Job: hold the ball bearing at the idle end of a camera's tilt axis, inside one side of a drone's swinging frame.

The frame is two upright plates with 21 mm between them, centred on the axis. Both have 3.2 mm holes 13 mm above and 13 mm below the axis, 11 mm from the outer face of the camera tray's cheek. Bolts will pass through both plates.

The bearing is 3 x 10 x 4 mm. A spacer on the cheek reaches its inner ring: first an 8 mm foot that ends 6.5 mm from the cheek, then a 5 mm nose, 1.5 mm long. An M3 button-head screw through bearing, spacer and cheek holds the three together; its head, 5.7 mm across and 1.65 mm high, lies on the bearing's face away from the cheek. Keep at least 6 mm from the cheek, which turns.

At full thrust the bearing takes 11 N across the axis. With the frame rolled it takes up to 11 N along it, toward the cheek or away from it. 200 a year.

The block fills the 21 mm between the plates, so the two through bolts clamp it and it also spaces the plates. It is milled from 6061-T6; a jig places the bolt holes.

It is 8 mm thick and stands 7 mm from the cheek, which puts the bolt holes in the middle of its thickness with 2.4 mm of metal on either side. At 36 mm long it has 5 mm beyond each bolt's centre.

The 9.99 mm bearing seat is 7 mm deep and opens on the side away from the cheek. The load toward the cheek therefore presses the outer ring on a 1 mm shoulder. The shoulder's 7 mm hole lets the spacer's nose through but not its foot, which stands 0.5 mm clear and catches the block if the load reverses.

CAD program (CadQuery, mm):

```python
"""Pivot block. Stands between the roll plates and holds the tilt bearing.

The origin is on the tilt axis, in the block's face away from the cheek, 15 mm from the cheek. z points away from the cheek, y up.
"""

import cadquery as cq

M3_CLEAR = 3.2
BEARING_PRESS = 0.01
BLOCK_S = 8
ROLL_GAP = 21
PIVOT_BEARING = (3, 5.2, 10, 4)  # 623
PIVOT_BORE = 7
PIVOT_SHOULDER = 1  # the bearing goes in from the side away from the cheek, so that a load toward the cheek draws it onto this shoulder
PIVOT_BLOCK_H = 36
PIVOT_BLOCK_PITCH = 26
PIVOT_SEAT_DEPTH = BLOCK_S - PIVOT_SHOULDER


result = (
    cq.Workplane("XY")
    .rect(ROLL_GAP, PIVOT_BLOCK_H)
    .extrude(-BLOCK_S)
    .faces(">Z")
    .workplane(origin=(0, 0, 0))
    .cboreHole(PIVOT_BORE, PIVOT_BEARING[2] - BEARING_PRESS, PIVOT_SEAT_DEPTH)
    .faces(">X")
    .workplane(origin=(0, 0, -BLOCK_S / 2))
    .rarray(PIVOT_BLOCK_PITCH, 1, 2, 1)
    .hole(M3_CLEAR)
)
```
